At each tip of a drone's arms, two clamps carry the motor's plate. This is a clamp's upper half; 3,600 a year.

Datum: the tube's axis, at the clamp's mid-plane.
- Tube: 25 mm outside, 1 mm wall. An 11 mm hole in it begins 3.3 mm from the mid-plane.
- The lower half is 38 mm wide and has M3 threads 15.5 mm either side. Its face is 0.5 mm below the axis.
- The motor plate, 3 mm thick, lies on top. Two M3 screws pass down through it to the lower half. A third, countersunk and 8 mm long, stands over the tube and centres this piece; it must not touch the tube.
- Between tube and plate there must be room for an M4 cap head, 4 mm high and 7 mm wide, and its washer. Its screw stands 7 mm from the mid-plane.
- The two clamps together resist 6.2 N m of twist. The screws into the lower half are tightened to 0.5 N m, the countersunk one to 1 N m.
- Outdoors.

The grip is by friction alone, as a hole under the clamp would weaken the tube. At 0.5 N m each M3 screw pulls about 830 N. With friction of 0.15 on both halves, one clamp resists 2 × 1,670 N × 0.15 × 12.5 mm = 6.3 N m, twice its share.

Aluminium 7075-T6, milled and anodised, holds that squeeze and a thread in a small section. The piece is 38 mm wide, to match its partner, and 6 mm thick, which keeps its edge 0.3 mm clear of the hole in the tube.

Its top is 18.5 mm above the axis, so 6 mm is left over the tube for the cap head and washer. That crown is tapped M3 for the centring screw, which reaches 5 mm into it and ends 1 mm short of the tube. The outer holes are plain, 3.2 mm. The lower face stops 0.5 mm above the axis, so a 1 mm gap stays open and the screws squeeze the tube.

Beside the cap head there is less room than above the tube. The head clears this piece by 0.5 mm, but a plain M4 washer, 9 mm wide, would run 0.5 mm into it. The motor's M4 screws over the tube therefore have spring washers for cap heads, DIN 7980, no wider than the head's 7 mm. Pressed flat, such a washer is 1.2 mm thick, so head and washer take 5.2 mm of the 6 mm. One is packed with each clamp.

The part in OpenSCAD (millimetres):

```openscad
// Clamp half. The upper half. Its crown is tapped for the locating screw, which centres it under the motor plate.

$fn = 96;

M3 = 3;
M3_CLEAR = 3.2;
TUBE_D = 25;
CLAMP_V = 15.5;
CLAMP_W = 38;
CLAMP_H = 18.5;  // leaves 6 mm over the tube, for an M4 cap head and a spring washer no wider than the head
CLAMP_T = 6;
CLAMP_GAP = 1;  // the gap stays open when the halves grip the tube

eps = 0.01;

// Half a clamp, about the tube's axis.
module clamp_outline(height) {
    difference() {
        translate([-CLAMP_W / 2, CLAMP_GAP / 2])
            square([CLAMP_W, height - CLAMP_GAP / 2]);
        circle(d = TUBE_D);
    }
}

difference() {
    rotate([90, 0, 90])
        linear_extrude(CLAMP_T, center = true)
            clamp_outline(CLAMP_H);
    for (y = [-CLAMP_V, CLAMP_V])
        translate([0, y, 0])
            cylinder(d = M3_CLEAR, h = CLAMP_H + eps);
    cylinder(d = M3, h = CLAMP_H + eps);
}
```
